Two air sensors sit inside a robot but must measure the room's air, not the robot's own. Design what joins them to the outer cover.

The sensors lie side by side in one upright plane, 200 mm behind the body's axis, with centres 62 mm apart. Each has an inlet and an outlet in its face, left and right of centre, and a 2 mm flange with 3.4 mm holes 24 mm to either side.

The cover is 3 mm ABS, curved round the body's axis and flared. Its inner radius is 216 mm at 14 mm above the sensors' centres, 218 mm level with them, and 222 mm at 14 mm below. Opposite each sensor it has six 4.5 mm holes: two columns at ±8 mm, rows 8 mm apart.

The sensors weigh up to 30 g each and are replaced now and then. Cover and sensors come off together. 300 a year.

The far end has to fit a wall that curves two ways, and only 300 are needed, so a mould would not pay. The pod is printed in ABS, flange down, and bonds to the cover in its own material.

Each sensor gets a duct, 32 × 28 mm outside, trimmed to the cover's inner face less 0.1 mm for glue. A 2 mm wall down the middle makes two passages of 13 × 24 mm. One column of holes opens into each, so used air does not return straight to the inlet.

A 3 mm flange, 124 × 36 mm, ties the ducts together and gives the sensors a flat seat. Beside each duct stand two bosses, 8 mm across and 9 mm high from the seat, drilled 2.3 mm for 2.9 mm tapping screws. A 9.5 mm screw goes 7.5 mm in. Less its point, about 5 mm of full thread holds, which is ample for 30 g, and no nuts are needed behind.

CAD program (build123d, mm):

```python
"""Sensor pod. Its ducts bring each air sensor the room's own air, shut off from the inside of the robot.
The origin lies on the sensors' seat, midway between their centres; z points backward, to the cover, and y points down."""

from math import atan2, tan
from build123d import *

UP = (0, 0, 1)
BACK = (0, 1, 0)
RIGHT = (1, 0, 0)
SIDES = (-1, 1)
cover_t = 3
waist_path = [(265.7, 247), (220, 321, 90), (217.4, 372, 3), (0, 372)]
tapping_pilot = 2.3
pod_y, pod_z, pod_sensor_x, pod_duct = 200, 328, 31, (32, 28)
air_sensor_holes = terminal_holes = [(-24, 0), (24, 0)]


def shifted(points, by):
    return [(x + by[0], y + by[1]) for x, y in points]


def path_edges(path, t, shift):
    """Lines and arcs along a path, at the depth shift in a wall of thickness t."""
    corners = [Vector(*p[:2]) for p in path]
    ways = [(b - a).normalized() for a, b in zip(corners, corners[1:])]
    lefts = [Vector(-w.Y, w.X) for w in ways]
    here, edges = corners[0] + lefts[0] * shift, []
    for k, corner in enumerate(path[1:-1]):
        a, b = ways[k], ways[k + 1]
        turn = atan2(a.cross(b).Z, a.dot(b))
        r = (corner[2] if len(corner) > 2 else t) + (t - shift if turn > 0 else shift)
        tip = corners[k + 1] + (lefts[k] + lefts[k + 1]) * (shift / (1 + a.dot(b)))
        start, end = tip - a * (r * tan(abs(turn) / 2)), tip + b * (r * tan(abs(turn) / 2))
        edges += [Edge.make_line(here, start), Edge.make_tangent_arc(start, a, end)]
        here = end
    return [*edges, Edge.make_line(here, corners[-1] + lefts[-1] * shift)]


def full_section(path, t, shift):
    """All that lies between a path and the axis."""
    edges = path_edges(path, t, shift)
    corners = [edges[-1] @ 1, Vector(0, (edges[-1] @ 1).Y), Vector(0, (edges[0] @ 0).Y), edges[0] @ 0]
    return Face(Wire(edges + [Edge.make_line(a, b) for a, b in zip(corners, corners[1:]) if (b - a).length > 1e-6]))


def rods(d, points, way, length, mode=Mode.ADD):
    add([Solid.make_cylinder(d / 2, length, Plane(origin=p, z_dir=way)) for p in points], mode=mode)


def bores(d, points, way, depth):
    rods(d, points, way, depth, Mode.SUBTRACT)


pod_place = Plane((0, pod_y, pod_z), RIGHT, BACK).location

inside = pod_place.inverse() * Solid.revolve(Plane.XZ * full_section(waist_path, cover_t, cover_t + 0.1), 360, Axis.Z)
(w, h), centres = pod_duct, [(side * pod_sensor_x, 0) for side in SIDES]
bosses = [p for centre in centres for p in shifted(air_sensor_holes, centre)]
with BuildPart() as pod:
    with BuildSketch():
        RectangleRounded(4 * pod_sensor_x, h + 8, 4)
    extrude(amount=cover_t)
    with BuildSketch(), Locations(*centres):
        RectangleRounded(w, h, 3)
    extrude(amount=30)
    rods(8, bosses, UP, 9)
    add(inside, mode=Mode.INTERSECT)
    with BuildSketch(), Locations(*centres), GridLocations(w / 2 - 1, 0, 2, 1):  # in and out
        RectangleRounded(w / 2 - 3, h - 4, 1)
    extrude(amount=30, mode=Mode.SUBTRACT)
    bores(tapping_pilot, bosses, UP, 9)

result = pod.part
```
